- Body of a toy robot: it turns on a base, carries a see-saw arm and holds a fixed head. Heights are from the base's seat face.
- Waist: a 5.7 mm hole, its mouth chamfered 0.3 mm at 45 degrees, runs 4.7 mm down from the seat. Below it come a 0.5 mm spring gap and a washer, 4.3 mm bore and 0.8 mm thick, which the torso must hold against a 90 N pull.
- Arm: two side plates, inner faces 18.6 mm apart, on a 3.2 mm pin 17.3 mm up. It must stop at 4.3 and 44.3 degrees above level. The front lower edge runs 4.8 mm from the pin's axis, at 3.3 degrees to the arm's line. The tail rises 46.7 degrees from the rearward line; its lower edge is 3.4 mm off its axis.
- Head: underside 28.1 mm up. Its hole has crush ribs with crests 4.72 x 2.52 mm apart. A 2.2 mm pin crosses 33.5 mm up. A visor inside the head has a socket for the same neck, 4.94 x 2.74 mm at its foot 29.7 mm up and closed 37.1 mm up; the raised arm passes just under this visor.
- Weight helps stability.
- 200,000 a year.

Stops, bearing and neck must all line up, and weight is welcome, so this is one zinc die casting. It is cast upright, cored from below and painted.

A 7 mm column stands on the seat. Its 5.5 mm spigot steps down to 4.2 mm, and the washer sits on that step, which fixes the spring's gap. The hollow end is spun out to only 4.7 mm, a spread of an eighth, so that the zinc doesn't split. At 90 N the overlap of 2.8 mm² carries 32 MPa.

The pads beside the drum are 17.9 mm apart over their faces, which leaves 0.35 mm to each arm plate. Horns at front and rear are cut to the arm's edges at the two end angles, so the arm lands on a face.

The neck ends in a 4.8 x 2.6 mm blade, which the ribs bite by 0.04 mm a side. Both cross holes, 3.3 and 2.4 mm, are drilled in one jig.

The part in build123d (millimetres):

```python
"""Torso. Z is from the floor, with the base's seat face at 19.9; the front is at -X. unspun: the length of straight spigot that stands in place of the roll before fitting."""

from math import asin, atan2, cos, degrees, hypot, radians, sin, tan
from build123d import *

BOOM_RISE = 4.3  # the boom lies on the torso's front horn
WALL = 1
DRAFT = 1
EDGE = 0.4
LEAD_IN = 0.3  # at the mouths of hidden bores
SEAT_Z = 19.9
BRIDGE_Z = 15.2
SHOULDER_Z = 37.2
BLOCK_L, BLOCK_W, BLOCK_Z, BLOCK_R = 15.3, 21, 28.2, 0.6
DRUM_W = 15
BOSS_D, BOSS_W = 6.6, 17.9  # the pads that guide the arms
HORN_Z = 34.2  # the block's top, before each horn is cut to the edge that lies on it
HORN_ROOM_Z = 32  # the core's top under the horns
LIFT = 40  # degrees, from the front horn to the rear one
SADDLE_R, SADDLE_Z = 5.9, 35.8
SADDLE_NOTCH_W, SADDLE_NOTCH_Z = 2.6, 29.2
COLUMN_D, COLUMN_DRAFT = 7, 0.6
SPIGOT_D, SPIGOT_END_D = 5.5, 4.2  # the waist's journal, and the end that carries the washer; the step between them bears 2 kN
SPIGOT_BORE, CORE_Z = 2.6, 33
SPIGOT_ROLL_D, SPIGOT_ROLL_H = 4.7, 0.8  # spread by an eighth only, so that the zinc doesn't split; it holds 600 N
NECK_D = 5.3
BLADE_L, BLADE_T, BLADE_Z, BLADE_R = 4.8, 2.6, 56, 1.5  # the neck's flat end inside the head
EAR_Z = 53.4
EAR_HOLE = 2.4  # the ear pin slips through, so fitting it puts no load on the blade
SPRING_GAP = 0.5
WASHER_T = 0.8
WASHER_Z = BRIDGE_Z - SPRING_GAP - WASHER_T
HEAD_UNDER = -5.4
SHEET, BEND_R = 0.6, 0.5
ARM_H, HUB_R = 6.8, 4.8
STEP_X = 25.5
TAIL_ANGLE = 46.7
SHOULDER_D = 3.2
RIVET_PLAY = 0.1
SHOULDER_HOLE = SHOULDER_D + RIVET_PLAY  # in the torso; with more play the boom would rise past its stop into the visor
SLOPE = tan(radians(DRAFT))
OUTER_R = BEND_R + SHEET
ARM_ROOT = (-STEP_X + OUTER_R, -ARM_H / 2)  # where the arm's lower edge starts to deepen toward the hub
ARM_TAPER = degrees(asin(HUB_R / hypot(*ARM_ROOT)) - atan2(-ARM_ROOT[1], -ARM_ROOT[0]))
MIN = (Align.MIN, Align.MIN)
FOOT = (Align.CENTER, Align.MIN)


def polar(radius, angle, about=(0, 0)):
    return about[0] + radius * cos(radians(angle)), about[1] + radius * sin(radians(angle))


def tapered_pin(d, z_small, z_large, x=0, draft=DRAFT):
    """A drafted pin or core about an upright axis, d across at its small end."""
    small, large, high = d / 2, d / 2 + abs(z_large - z_small) * tan(radians(draft)), abs(z_large - z_small)
    radii = (small, large) if z_large > z_small else (large, small)
    return Solid.make_cone(*radii, high, Plane((x, 0, min(z_small, z_large))))


def drum(length, width, floor, edge):
    """A half-round top about the shoulder on drafted walls; length holds at the block's underside, width at the shoulder."""
    radius = (length / 2 - (SHOULDER_Z - BLOCK_Z) * SLOPE) * cos(radians(DRAFT))
    foot = length / 2 - (floor - BLOCK_Z) * SLOPE
    right, left = polar(radius, DRAFT, (0, SHOULDER_Z)), polar(radius, 180 - DRAFT, (0, SHOULDER_Z))
    with BuildPart() as body:
        with BuildSketch(Plane.XZ):
            with BuildLine():
                Polyline(left, (-foot, floor), (foot, floor), right)
                ThreePointArc(right, (0, SHOULDER_Z + radius), left)
            make_face()
        extrude(amount=width, both=True)
        with BuildSketch(Plane.XY.offset(floor)):
            Rectangle(2 * length, width + 2 * (SHOULDER_Z - floor) * SLOPE)
        extrude(amount=SHOULDER_Z + length - floor, taper=DRAFT, mode=Mode.INTERSECT)
        fillet([e for e in body.edges() if e.center().Z > floor + 1 and abs(e.center().Y) > width / 4], edge)
    return body.part


def blade(play, foot, top):
    """The neck's flat end between two heights from the ear pin, or with play the hole that takes it"""
    grow = 2 * (play + (HEAD_UNDER - foot) * SLOPE)
    with BuildPart() as body:
        with BuildSketch(Plane.XY.offset(foot)):
            Rectangle(BLADE_L + grow, BLADE_T + grow)
        extrude(amount=top - foot, taper=DRAFT)
        fillet(body.edges().group_by(Axis.Z)[-1].filter_by(Axis.Y), BLADE_R)
        fillet([e for e in body.edges() if e.center().Z > foot + 0.01 and abs(e.center().Y) > BLADE_T / 4], EDGE)
    return body.part


def torso_room():
    """What the core takes out from below, under the horns, in the drum and behind the pads"""
    floor = BLOCK_Z - WALL
    with BuildPart() as room:
        with BuildSketch(Plane.XY.offset(BLOCK_Z)):
            RectangleRounded(BLOCK_L - 2 * WALL, BLOCK_W - 2 * WALL, EDGE)
        extrude(amount=HORN_ROOM_Z - BLOCK_Z, taper=DRAFT)
        with BuildSketch(Plane.XZ):
            with Locations((0, SADDLE_Z)):
                Circle(SADDLE_R + WALL)
            Rectangle(SADDLE_NOTCH_W + 2 * WALL, SADDLE_Z, align=FOOT)
        extrude(amount=BLOCK_W, both=True, mode=Mode.SUBTRACT)
        add(drum(BLOCK_L - 2 * WALL, DRUM_W - 2 * WALL, floor, EDGE))
        add(drum(BOSS_D - WALL - EDGE, BOSS_W - 2 * WALL, floor, EDGE))
    return room.part


def torso_casting(spigot_end):
    """The torso as it leaves the die, its spigot straight down to that height."""
    neck_top = EAR_Z + HEAD_UNDER - 0.03
    with BuildPart() as torso:
        # The block; its horns stop the boom at the front and the tail at the rear
        with BuildSketch(Plane.XY.offset(BLOCK_Z)):
            Rectangle(BLOCK_L, BLOCK_W)
        extrude(amount=HORN_Z - BLOCK_Z, taper=DRAFT)
        with BuildSketch(Plane.XZ):
            with Locations(Pos(0, SHOULDER_Z) * Rot(0, 0, -BOOM_RISE - ARM_TAPER) * Pos(0, -HUB_R)):
                Rectangle(BLOCK_L, HUB_R, align=(Align.MAX, Align.MIN))
            with Locations(Pos(0, SHOULDER_Z) * Rot(0, 0, TAIL_ANGLE - BOOM_RISE - LIFT)):
                Rectangle(BLOCK_L, ARM_H, align=(Align.MIN, Align.CENTER))
            with Locations((0, SADDLE_Z)):
                Circle(SADDLE_R)
        extrude(amount=BLOCK_W, both=True, mode=Mode.SUBTRACT)
        fillet([e for e in torso.edges() if abs(e.center().X) > BLOCK_L / 2 - 0.3 or e.center().Z < BLOCK_Z + 0.01], BLOCK_R)
        with BuildSketch(Plane.XY.offset(SADDLE_NOTCH_Z)):
            Rectangle(SADDLE_NOTCH_W, 2 * BLOCK_W)
        extrude(amount=SADDLE_R, taper=-2 * DRAFT, mode=Mode.SUBTRACT)
        add(drum(BLOCK_L, DRUM_W, BLOCK_Z + BLOCK_R + 0.1, BLOCK_R))
        add(drum(BOSS_D + 2 * (SHOULDER_Z - BLOCK_Z) * SLOPE, BOSS_W, BLOCK_Z + BLOCK_R + 0.1, EDGE))

        # Cored from below, round the column
        add(torso_room(), mode=Mode.SUBTRACT)
        with BuildPart():
            add(tapered_pin(COLUMN_D, SEAT_Z, EAR_Z, draft=COLUMN_DRAFT))
            with BuildSketch(Plane.XZ):
                with Locations((0, SHOULDER_Z)):
                    Circle(BLOCK_L / 2 - WALL / 2)
                Rectangle(BLOCK_L - WALL, SHOULDER_Z, align=FOOT)
            extrude(amount=COLUMN_D, both=True, mode=Mode.INTERSECT)

        # The neck; the head sits on its shoulder and is keyed by its blade
        add(tapered_pin(NECK_D, neck_top, SHOULDER_Z + BLOCK_L / 2 - 1.5 * WALL))
        fillet([e for e in torso.edges(Select.NEW) if e.center().Z > SHOULDER_Z + BLOCK_L / 2 - WALL], EDGE)
        add(blade(0, HEAD_UNDER - WALL, BLADE_Z - EAR_Z).moved(Pos(0, 0, EAR_Z)))

        # Hollow spigot; the washer sits on its step, which sets the spring's gap
        add(tapered_pin(SPIGOT_D, WASHER_Z + WASHER_T, SEAT_Z))
        fillet(torso.edges().filter_by_position(Axis.Z, SEAT_Z - 0.01, SEAT_Z + 0.01).sort_by(SortBy.LENGTH)[0], LEAD_IN)
        add(tapered_pin(SPIGOT_END_D - 2 * (WASHER_Z - spigot_end) * SLOPE, spigot_end, WASHER_Z + WASHER_T))
        add(tapered_pin(SPIGOT_BORE - 2 * (CORE_Z - WASHER_Z) * SLOPE, CORE_Z, spigot_end), mode=Mode.SUBTRACT)
    return torso.part


def spigot_roll():
    """The spigot's end, spun over the waist washer"""
    with BuildPart() as roll:
        with BuildSketch(Plane.XZ) as section:
            with Locations((SPIGOT_BORE / 2, WASHER_Z - SPIGOT_ROLL_H)):
                Rectangle((SPIGOT_ROLL_D - SPIGOT_BORE) / 2, SPIGOT_ROLL_H, align=MIN)
            fillet(section.vertices().group_by(Axis.Y)[0], EDGE)
        revolve()
    return roll.part


unspun = 0

with BuildPart() as torso:
    add(torso_casting(WASHER_Z - unspun))
    if not unspun:
        add(spigot_roll())
    with Locations(Plane.ZX.offset(BLADE_T / 2) * Pos(EAR_Z, 0)):
        CounterSinkHole(EAR_HOLE / 2, EAR_HOLE / 2 + LEAD_IN, 2 * BLADE_T, counter_sink_angle=90)
    with Locations(Plane.XZ.offset(BOSS_W / 2) * Pos(0, SHOULDER_Z)):
        CounterSinkHole(SHOULDER_HOLE / 2, SHOULDER_HOLE / 2 + LEAD_IN, BLOCK_W, counter_sink_angle=90)

result = torso.part
```
